Four of these keep the legs on a wooden walking robot, so 40,000 a year. A child pushes each one on sideways with a finger, at under 10 N. It must not work loose as the leg rocks, yet must come off by hand.

It sits on the end of a flat wooden pin, 3 mm thick and 4.6 mm wide. Starting 0.15 mm outboard of the leg, the pin has a neck 4.2 mm wide and 3.3 mm long. In the neck's middle an eye, 2.1 mm wide and as long as the neck, passes through the pin's thickness. A rounded head lies beyond it.

The leg runs just inboard, on a bush in an opening 8.4 mm wide, and must not slip over the clip. Pulling the leg outward puts 5 N on each clip. It is used in dry rooms.

The pin offers an eye and a neck, so I make a flat cotter that uses both. A 1.5 mm tongue passes through the eye and takes the outward pull: 5 N, 1.5 mm from its root, bends its 1.5 x 3 mm section with 7.5/2.25 = 3.3 MPa. Two jaws straddle the neck.

One jaw is stiff. The other has a 0.3 mm barb that snaps in behind the pin, with a 20 degree lead-in and a 45 degree back, so it goes on more easily than it comes off. I expect some 4 N on and 8 N off, to be tested.

Plywood cracks if it bends at one notch. A 0.8 mm slit therefore runs from the jaw's root to the top hole and 20 degrees on along the rim, leaving a strip 1.4 mm wide to flex.

The disc is 14 mm across and overlaps the leg's opening by 2.8 mm on each side. It is laser-cut from 3 mm birch plywood, to suit the 3.3 mm neck.

The model, in build123d:

```python
"""Clip. A cotter: its tongue goes through a pin's eye, and the barb of its sprung jaw snaps in behind the pin's neck."""

from math import radians, tan
from build123d import *

T = 3  # birch plywood, sanded to within 0.05; each batch is gauged and T set to it, so that slots and stacks follow the sheet
FINEST = 2.2  # the laser's smallest round hole
LEAD_IN = 0.3  # length of the barb's flat crest, and half that of the stiff jaw's lead-in
PIN_NECK = 4.2
CLIP_D = 14
CLIP_TONGUE, CLIP_MOUTH, CLIP_THROAT = 1.5, 5.2, 3  # throat: from the centre to the stiff jaw's step
CLIP_HOLES, CLIP_HOLE_D = ((0, 4.5), (-4.5, -0.6), (4.5, -0.6)), FINEST
CLIP_RELIEF, CLIP_RELIEF_D = (2.1, 1.7), 1.7
CLIP_BARB, CLIP_RAMP = 0.3, 20  # the barb's height, and the angle of its lead-in; its back stands at 45 degrees
CLIP_SLIT, CLIP_SLIT_ARC = 0.8, 20  # frees the barbed jaw up to the top hole and so many degrees beyond, so that it springs and doesn't crack


def both_sides(points):
    """A half outline on +X, followed by its mirror image."""
    return [*points, *[(-x, y) for x, y in reversed(points)]]


tongue, jaw, mouth, rim = CLIP_TONGUE / 2, PIN_NECK / 2, CLIP_MOUTH / 2, -CLIP_D / 2
barb, crest = jaw - CLIP_BARB, -T / 2 - CLIP_BARB
ramp = (mouth - barb) / tan(radians(CLIP_RAMP))
with BuildPart() as clip:
    with BuildSketch():
        Circle(CLIP_D / 2)
        Polygon(
            (-jaw, T / 2), (-jaw, -CLIP_THROAT), (-mouth, -CLIP_THROAT - 2 * LEAD_IN), (-mouth, rim),
            (-tongue, rim), (-tongue, T / 2), align=None, mode=Mode.SUBTRACT,
        )
        Polygon(
            (tongue, T / 2), (tongue, rim), (mouth, rim), (mouth, crest - LEAD_IN - ramp), (barb, crest - LEAD_IN),
            (barb, crest), (jaw, -T / 2), (jaw, T / 2), align=None, mode=Mode.SUBTRACT,
        )
        with Locations(*CLIP_HOLES):
            Circle(CLIP_HOLE_D / 2, mode=Mode.SUBTRACT)
        with Locations(*both_sides([CLIP_RELIEF])):
            Circle(CLIP_RELIEF_D / 2, mode=Mode.SUBTRACT)
        SlotCenterPoint((Vector(CLIP_RELIEF) + Vector(CLIP_HOLES[0])) / 2, CLIP_RELIEF, CLIP_SLIT, mode=Mode.SUBTRACT)
        with BuildLine(mode=Mode.PRIVATE):
            along_rim = CenterArc((0, 0), CLIP_HOLES[0][1] + (CLIP_HOLE_D - CLIP_SLIT) / 2, 90, CLIP_SLIT_ARC)
        SlotArc(along_rim, CLIP_SLIT, mode=Mode.SUBTRACT)
    extrude(amount=T / 2, both=True)

result = clip.part
```
